We need the earthed outer skin of a 15 kV elbow connector. Cable axis (towards −x) and bushing axis (towards +y) cross at the origin; sizes are in mm.

- Bonded insulation fills it: 46.6 across at y −22.5, widening to 58 at y 97; 41 across along the cable.
- The cable entrance, 47 outside, meets it at x −111 with a spigot 44 across and 8 long.
- At x −63 a test cap enters from −y: a 26 hole, its floor at y −22.4.
- A steel eye pulls towards −y with 2,200 N. Its 30 × 44 plate lies from y −26 to −24; its strap, 12.5 wide, rises at x ±21 and slopes inwards above y −34. The hook needs 18 × 15 beneath it.
- A marking band, bore 52.8 and 14 wide, centres on x −38.5.

Overall width may be 80. It works under water. Moulds have straight cores only. 200,000 a year.

The skin must conduct, seal and stretch off its cores, so it is conductive EPDM, injected round the eye in a tool parted through both axes. The bushing leg opens outwards and the cable leg is straight, so each core draws out; a third forms the test hole.

The wall is 2.5 mm on the bushing leg. On the cable leg it grows from 3 mm at the mouth towards the corner, and the spigot's recess leaves 1.5 mm there. The end wall is 6.5 mm: 3 mm of rubber outside the steel plate, which takes the pull, and 1.5 mm behind it.

Two ears rise 11.5 mm round the strap's feet with 1.5 mm of rubber on each edge. They stand 32 mm apart and leave the hook its room. The test boss is 32 mm across, so its wall is about 3 mm. A raised seat, 54 mm across and 11 mm wide, stretches the band by 1.2 mm in diameter.

The model, in CadQuery:

```python
"""Jacket."""

from math import radians, tan
import cadquery as cq

WALL, END_WALL, SHIELD_R = 2.5, 6.5, 20.5  # SHIELD_R is the straight bore of the cable leg
HEAD_Y, HEAD_R, JACKET_Y, JACKET_R = -29, 25.5, 97, 31.5
LEG_R, CONE_X, CONE_R = 26, -111, 23.5
CROTCH_R, RIM_R, SEAM_R = 2, 0.5, 0.5
EAR_X, EAR_Y, EAR_W, EAR_R = 16, -40.5, 15.5, 2
BOSS_X, BOSS_Y, BOSS_R, BOSS_ROOT = -63, -26, 16, 20
LAND_R, LAND_W = 27, 11  # raised seat under the band
LAP_R, LAP_L = 22, 8  # spigot in the jacket's mouth
EYE_T, EYE_W, EYE_Y, EYE_TOP, EYE_SLOPE, EYE_BEND = 2, 12.5, -50.5, 9.5, 55, 3
DIMPLE_D, DIMPLE_H = 7, 1.2
EYE_SIDE, ANCHOR_L, ANCHOR_W, ANCHOR_R, ANCHOR_COVER = 21, 30, 44, 10, 3  # the strap's wide ends are welded into one buried plate
ANCHOR_BLEND, KEY_X, KEY_Z, KEY_D = 0.9, 7.5, 12, 6  # its corners at the strap, and holes that the rubber keys into
ANCHOR_Y = HEAD_Y + ANCHOR_COVER + EYE_T
BAND_X = -38.5
WELL_R, WELL_Y, WELL_LEAD, WELL_BLEND = 13, -22.4, 0.4, 1.2


def spun(axis, *rows):
    """A half section turned about X or Y. Rows are (along, radius)."""
    if axis == "X":
        return cq.Workplane("XY").polyline(rows).close().revolve(360, (0, 0, 0), (1, 0, 0))
    corners = [(radius, along) for along, radius in rows]
    return cq.Workplane("XY").polyline(corners).close().revolve(360, (0, 0, 0), (0, 1, 0))


def blended(trunk, branch, blend):
    """Two bodies, blended where they meet. The branch lies on the -X side of the trunk's other blends."""
    return trunk.union(branch).edges("%BSPLINE").edges("<X").fillet(blend)


def head_room():
    return spun("Y", (HEAD_Y, 0), (HEAD_Y, HEAD_R - WALL), (JACKET_Y, JACKET_R - WALL), (JACKET_Y, 0))


def jacket_room():
    """What the insulation fills inside the jacket, up to the floor of the test well."""
    bore = spun("X", (0, 0), (0, SHIELD_R), (CONE_X + LAP_L, SHIELD_R), (CONE_X + LAP_L, 0))
    legs = blended(head_room(), bore, CROTCH_R + WALL)
    well = spun("Y", (0, 0), (0, WELL_R), (WELL_Y, WELL_R), (WELL_Y, 0)).translate((BOSS_X, 0, 0))
    end_wall = (
        cq.Workplane("XZ", origin=(0, HEAD_Y + END_WALL, 0))
        .rect(4 * JACKET_R, 4 * JACKET_R)
        .extrude(END_WALL + 1)
    )
    return blended(legs, well, WELL_BLEND).cut(end_wall)


def test_well():
    return spun(
        "Y",
        (BOSS_Y, 0),
        (BOSS_Y, WELL_R + WELL_LEAD),
        (BOSS_Y + 2 * WELL_LEAD, WELL_R),
        (WELL_Y, WELL_R),
        (WELL_Y, 0),
    ).translate((BOSS_X, 0, 0))


def lap_room():
    return spun("X", (CONE_X, 0), (CONE_X, LAP_R), (CONE_X + LAP_L, LAP_R), (CONE_X + LAP_L, 0))


def jacket_body():
    head = (
        spun("Y", (HEAD_Y, 0), (HEAD_Y, HEAD_R), (JACKET_Y, JACKET_R), (JACKET_Y, 0))
        .faces("<Y").edges("%CIRCLE").fillet(RIM_R)
    )
    leg = (
        spun("X", (0, 0), (0, LEG_R), (CONE_X, CONE_R), (CONE_X, 0))
        .faces("<X").edges("%CIRCLE").fillet(SEAM_R)
    )
    ear_sketch = (
        cq.Sketch()
        .circle(HEAD_R)
        .rect(2 * HEAD_R + 2, EAR_W, mode="i")
        .rect(2 * EAR_X, 2 * HEAD_R, mode="s")
        .clean()
    )
    ears = (  # ears that carry the eye
        cq.Workplane("XZ", origin=(0, EAR_Y, 0))
        .placeSketch(ear_sketch)
        .extrude(EAR_Y - HEAD_Y - END_WALL)
    )
    boss = (
        spun("Y", (0, 0), (0, BOSS_ROOT), (BOSS_Y, BOSS_R), (BOSS_Y, 0))
        .faces("<Y").edges("%CIRCLE").fillet(0.5)
        .translate((BOSS_X, 0, 0))
    )
    land = (
        spun("X", (-LAND_W / 2, 0), (-LAND_W / 2, LAND_R), (LAND_W / 2, LAND_R), (LAND_W / 2, 0))
        .edges("%CIRCLE").fillet(0.5)
        .translate((BAND_X, 0, 0))
    )
    return (
        blended(head, leg, CROTCH_R)
        .union(ears)
        .faces("<Y").edges().fillet(EAR_R)
        .union(boss)
        .union(land)
    )


def make_jacket():
    jacket = jacket_body()
    for room in (jacket_room(), lap_room(), test_well(), make_pulling_eye()):
        jacket = jacket.cut(room)
    return jacket


def eye_corners():
    """Corners of the strap's outer face, from the crown to one heel."""
    return [(EYE_TOP, EYE_Y), (EYE_SIDE, EYE_Y + (EYE_SIDE - EYE_TOP) * tan(radians(EYE_SLOPE))), (EYE_SIDE, ANCHOR_Y)]


def dimple(y):
    return spun("Y", (y, 0), (y, DIMPLE_D / 2 + DIMPLE_H), (y + DIMPLE_H, DIMPLE_D / 2), (y + DIMPLE_H, 0))


def make_pulling_eye():
    loop = (
        cq.Workplane("XY", origin=(0, 0, -EYE_W / 2))
        .polyline(eye_corners() + [(-x, y) for x, y in eye_corners()[::-1]])
        .close()
        .extrude(EYE_W)
        .edges("|Z").fillet(EYE_BEND + EYE_T)
        .faces("|Z").shell(-EYE_T)
    )
    strap = cq.Workplane("XZ", origin=(0, ANCHOR_Y, 0)).rect(ANCHOR_L + EYE_T, EYE_W).extrude(EYE_T)
    anchor = (
        cq.Workplane("XZ", origin=(0, ANCHOR_Y, 0))
        .rect(ANCHOR_L, ANCHOR_W)
        .extrude(EYE_T)
        .edges("|Y").fillet(ANCHOR_R)
        .union(strap)
        .edges("|Y")
        .filter(lambda e: abs(e.Center().x) < ANCHOR_L / 2 + 0.1 and abs(e.Center().z) < EYE_W / 2 + 0.1)
        .fillet(ANCHOR_BLEND)
    )
    keys = (
        cq.Workplane("XZ", origin=(0, ANCHOR_Y, 0))
        .rarray(2 * KEY_X, 2 * KEY_Z, 2, 2)
        .circle(KEY_D / 2)
        .extrude(EYE_T)
    )
    return loop.union(dimple(EYE_Y + EYE_T)).cut(dimple(EYE_Y)).union(anchor.cut(keys))


result = make_jacket()
```
